Half of a gripper's housing, split lengthwise. Datum: x forward from its rear face, y outward from the joint, z up from the cylinder axis. Points are x/z.

- Roller, 16 mm: y 14.9 to 27.3, travels 25/0 to 43/0, pushes up with 1,750 N. Inserted from outside.
- Pivot pin, 9.98 mm, at 60/−14.5: 2,000 N.
- Arm: within y 14.4, z up to 20, below 12 ahead of x 59, and above −25 behind x 37. Leaves forward and downward. Its 24 mm hub radius needs cover from spatter.
- Rear flange: neck 34 × 1.5 mm, 18 mm rod passage, M4 threads at y 10.3, z ±8.7, dowel at y 13.5.
- Facing half: M5 threads 6/±17.5, M4 63/16, dowels 20/24 and 74/22.
- Front plate, x 82: M4 at y 23, z 0 and y 20.5, z −20; dowel y 21, z −10.
- Side cover, y 27.5: M4 at 34/14, 70.5/±14.
- Dowels 4 mm. 600 yearly.

The roller's track sets the material. 1,750 N on a rim about 8.7 mm wide press with some 950 MPa, so the track must be hard. C45 can be induction hardened there and stay soft for its threads.

Milling from flat bar reaches the arm's room from the joint face, only 14.5 mm deep. The track goes right through the 13 mm wall, so the roller enters from outside and the grinding wheel has free access. It is 16.03 mm high, with 16.8 mm round reliefs at both ends where the wheel runs out.

Ahead of x 59 the roof drops to z 12.5, which leaves metal round the M4 cross screw. Below, a round cheek 6 mm thick reaches z −41, 2.5 mm below the arm's hub, and shields most of it from spatter. The 7 mm chamfers on its long edges leave a flat 41 mm high for the side cover. Nickel plating protects the outside.

CAD program (build123d, mm):

```python
"""Near head half; the brief's y, outward from the joint, runs toward -Y here."""

from math import cos, radians, sin, sqrt, tan
from build123d import *

SQUARE = 55  # width and height of the closed housing, without its cheeks
HALF = SQUARE / 2
LEAD = 0.5  # lead-in of bores and spigots
SMALL_LEAD = 0.3
RUN_FIT = 0.03  # clearance of running fits, interference of pressed pins
DOWEL_D = 4
DOWEL_SEAT = 6
DOWEL_ROOM = 4.5
PORT_D = 9.728  # G1/8, ISO 228
THREADS = {4: (0.7, 3.3), 5: (0.8, 4.2), 6: (1.0, 5.0), 8: (1.25, 6.8), PORT_D: (0.907, 8.8)}  # pitch, tap drill
CLEARANCE = {4: 4.5, 5: 5.5, 6: 6.6, 8: 8.2}
DRILL_POINT = 140
REAM_STOCK, REAM_RUN_ON = 0.2, 0.7
SLIP_FIT = 0.05
NECK_D = 34
NECK_SEAT = 1.7
NECK_SCREW_R = 13.5
NECK_SCREW_ANGLE = 40
NECK_DOWEL_Y, NECK_DOWEL_SUNK = -NECK_SCREW_R, 1
PASSAGE_D = 18
HEAD_L, HEAD_CHAMFER, HEAD_EDGE = 82, 7, 0.6
SLOT_W = 29
CHEEK_CENTRE, CHEEK_R, CHEEK_BLEND = (51, -6.5), 34.5, 5.7
ROOM_REAR, ROOM_TOP, ROOM_FLOOR, FLOOR_END, ROOM_R = 10.5, 20.5, -25.5, 38, 6
BROW_X, BROW_Z = 59, 12.5  # ahead of the arm's tail the roof is thick enough for a cross screw
SCREW_SEAT_X, SCREW_SEAT_H, SCREW_SEAT_R = 7.5, 24.6, 3  # flat for the neck screws' heads
PINCH_X = 6
PINCH_Z = 17.5
PINCH_HEAD_D = 9.5
PINCH_HEAD_DEPTH = 5.5
BROW_SCREW_AT = (63, 16)
BROW_HEAD_D = 7.5
BROW_HEAD_DEPTH = 4.5
HEAD_DOWELS = [(20, 24), (74, 22)]
PLATE_SCREWS = [(34, 14), (70.5, 14), (70.5, -14)]
PLATE_TAP_DEPTH = 9
NOSE_DOWEL_Y, NOSE_DOWEL_Z = 21, -10  # one in each head half: the nose plate ties the cheeks
NOSE_SCREWS = [(23, 0), (20.5, -20)]
NOSE_TAP_DEPTH = 11
PIVOT = (60, -14.5)
PIVOT_D = 10
ROLLER_D = 16
TRACK_ENDS, TRACK_RELIEF_D = (21, 48.5), 16.8  # the reliefs let the wheel run out
TRACK_H = ROLLER_D + RUN_FIT
FRONT = (1, 0, 0)
REAR = (-1, 0, 0)
FAR = (0, 1, 0)
NEAR = (0, -1, 0)


def polar(centre, radius, angle):
    return centre[0] + radius * cos(radians(angle)), centre[1] + radius * sin(radians(angle))


def facing(way, *points):
    """Places whose Z looks that way."""
    return [Plane(origin=point, z_dir=way).location for point in points]


def side_view(y):
    """The plane at y, with X and Z as its axes; it looks toward -Y."""
    return Plane.XZ.offset(-y)


def round_cut(*corners):
    """Cuts a round hole along -Z at the current places, from the (diameter, depth) corners of its wall."""
    wall = [(0, 0), *[(d, -depth) for d, depth in corners]]
    if wall[-1][0]:
        wall.append((0, wall[-1][1]))
    section = Face(Wire.make_polygon([(d / 2, 0, z) for d, z in wall]))
    add(Solid.revolve(section, 360, Axis.Z), mode=Mode.SUBTRACT)


def point_of(d):
    return d / 2 / tan(radians(DRILL_POINT / 2))


def drill_depth(d, depth):
    """A blind thread is drilled three pitches deeper than it is tapped."""
    return depth + 3 * THREADS[d][0]


def through_hole(d, depth, lead=LEAD, exit_lead=0):
    far_end = [(d, depth - exit_lead), (d + 2 * exit_lead, depth)] if exit_lead else [(d, depth)]
    round_cut(*([(d + 2 * lead, 0)] if lead else []), (d, lead), *far_end)


def reamed_hole(d, depth, lead=SMALL_LEAD):
    core, floor = round(d - REAM_STOCK, 1), depth + REAM_RUN_ON
    round_cut((d + 2 * lead, 0), (d, lead), (d, depth), (core, depth), (core, floor), (0, floor + point_of(core)))


def dowel_fit(pressed, sunk=0):
    """The diameter and depth of a dowel's hole; a sunk dowel is pressed so much deeper."""
    return (DOWEL_D - RUN_FIT, DOWEL_SEAT + sunk) if pressed else (DOWEL_D + RUN_FIT, DOWEL_ROOM - sunk)


def dowel_hole(pressed, sunk=0):
    reamed_hole(*dowel_fit(pressed, sunk))


def tapped_hole(d, depth, lead=SMALL_LEAD):
    core, floor = THREADS[d][1], drill_depth(d, depth)
    round_cut((d + 2 * lead, 0), (d, lead), (d, depth), (core, depth), (core, floor), (0, floor + point_of(core)))


def octagon(width, height, corner):
    with BuildSketch() as outline:
        Rectangle(width, height)
        chamfer(outline.vertices(), corner)
    return outline.sketch


def nearest(vertices, *points):
    return [vertices.sort_by_distance(point)[0] for point in points]


PINCHES = [(PINCH_X, PINCH_Z), (PINCH_X, -PINCH_Z)]
NECK_SCREWS = [(side * y, z) for side in (-1, 1) for y, z in (polar((0, 0), NECK_SCREW_R, way * NECK_SCREW_ANGLE) for way in (-1, 1))]


def track(height=TRACK_H):
    with BuildSketch() as outline:
        with Locations((TRACK_ENDS[0], 0)):
            Rectangle(TRACK_ENDS[1] - TRACK_ENDS[0], height, align=(Align.MIN, Align.CENTER))
        with Locations(*[(x, 0) for x in TRACK_ENDS]):
            Circle(TRACK_RELIEF_D / 2)
    return outline.sketch


def screw_seat():
    with BuildSketch() as outline:
        with Locations((SCREW_SEAT_X, 0)):
            RectangleRounded(HALF, SCREW_SEAT_H + 2 * SCREW_SEAT_R, SCREW_SEAT_R, align=(Align.MIN, Align.CENTER))
    return outline.sketch


def head_half(side):
    """What both halves share; side is -1 for the near one and 1 for the far one."""
    outward, inward, wall = (0, side, 0), (0, -side, 0), side * SLOT_W / 2
    run = sqrt(CHEEK_R**2 - (HALF + CHEEK_CENTRE[1]) ** 2)
    with BuildPart() as part:
        with BuildSketch(Plane.YZ):
            add(octagon(SQUARE, SQUARE, HEAD_CHAMFER))
        extrude(amount=HEAD_L)
        chamfer(part.faces().sort_by(Axis.X)[-1].edges(), HEAD_EDGE)
        split(bisect_by=Plane(origin=(0, 0, 0), z_dir=outward))

        # Cheek beside the arm's hub
        with BuildSketch(side_view(wall)) as cheek:
            with Locations(CHEEK_CENTRE):
                Circle(CHEEK_R)
            with Locations((HEAD_L / 2, 0)):
                Rectangle(HEAD_L, SQUARE)
            fillet(nearest(cheek.vertices(), (CHEEK_CENTRE[0] - run, -HALF), (CHEEK_CENTRE[0] + run, -HALF)), CHEEK_BLEND)
            with Locations((HEAD_L / 2, -SQUARE)):
                Rectangle(HEAD_L, SQUARE, mode=Mode.INTERSECT)
        extrude(amount=HALF - HEAD_CHAMFER - SLOT_W / 2, dir=outward)

        # Room for the arm, open to the front and below, and the roller's track through the wall
        with BuildSketch(Plane.XZ) as room:
            Polygon((ROOM_REAR, ROOM_FLOOR), (FLOOR_END, ROOM_FLOOR), (FLOOR_END, -SQUARE), (2 * HEAD_L, -SQUARE), (2 * HEAD_L, BROW_Z),
                    (BROW_X, BROW_Z), (BROW_X, ROOM_TOP), (ROOM_REAR, ROOM_TOP), align=None)
            fillet(nearest(room.vertices(), (ROOM_REAR, ROOM_FLOOR), (ROOM_REAR, ROOM_TOP), (BROW_X, ROOM_TOP)), ROOM_R)
            chamfer(nearest(room.vertices(), (BROW_X, BROW_Z), (FLOOR_END, ROOM_FLOOR)), 1)
            add(screw_seat())
        extrude(amount=SLOT_W / 2, both=True, mode=Mode.SUBTRACT)
        with BuildSketch(side_view(wall)):
            add(track())
        extrude(amount=HALF, dir=outward, mode=Mode.SUBTRACT)
        with Locations(*facing(inward, (PIVOT[0], wall, PIVOT[1]))):
            through_hole(PIVOT_D, HALF - SLOT_W / 2, SMALL_LEAD, SMALL_LEAD)

        # Joints with the flange, the other half and the nose plate
        with Locations(*facing(REAR, (0, 0, 0))):
            through_hole(NECK_D + SLIP_FIT, NECK_SEAT, SMALL_LEAD)
            through_hole(PASSAGE_D, ROOM_REAR, 0)
        with Locations(*facing(REAR, *[(0, y, z) for y, z in NECK_SCREWS])):
            through_hole(CLEARANCE[4], ROOM_REAR, 0)
        with Locations(*facing(inward, *[(x, 0, z) for x, z in HEAD_DOWELS])):
            dowel_hole(pressed=side < 0)
        with Locations(*facing(outward, *[(x, side * HALF, z) for x, z in PINCHES])):
            through_hole(PINCH_HEAD_D, PINCH_HEAD_DEPTH, 0)
        with Locations(*facing(FRONT, *[(HEAD_L, side * y, z) for y, z in NOSE_SCREWS])):
            tapped_hole(4, NOSE_TAP_DEPTH)
        with Locations(*facing(FRONT, (HEAD_L, side * NOSE_DOWEL_Y, NOSE_DOWEL_Z))):
            dowel_hole(pressed=True)
    return part.part


with BuildPart() as part:
    add(head_half(-1))
    with Locations(*facing(FAR, *[(x, 0, z) for x, z in PINCHES])):
        through_hole(CLEARANCE[5], HALF, 0)
    with Locations(*facing(NEAR, (BROW_SCREW_AT[0], -HALF, BROW_SCREW_AT[1]))):
        CounterBoreHole(CLEARANCE[4] / 2, BROW_HEAD_D / 2, BROW_HEAD_DEPTH)
    with Locations(*facing(NEAR, *[(x, -HALF, z) for x, z in PLATE_SCREWS])):
        tapped_hole(4, PLATE_TAP_DEPTH)
    with Locations(*facing(REAR, (NECK_SEAT, NECK_DOWEL_Y, 0))):
        dowel_hole(pressed=False, sunk=NECK_DOWEL_SUNK)

result = part.part
```
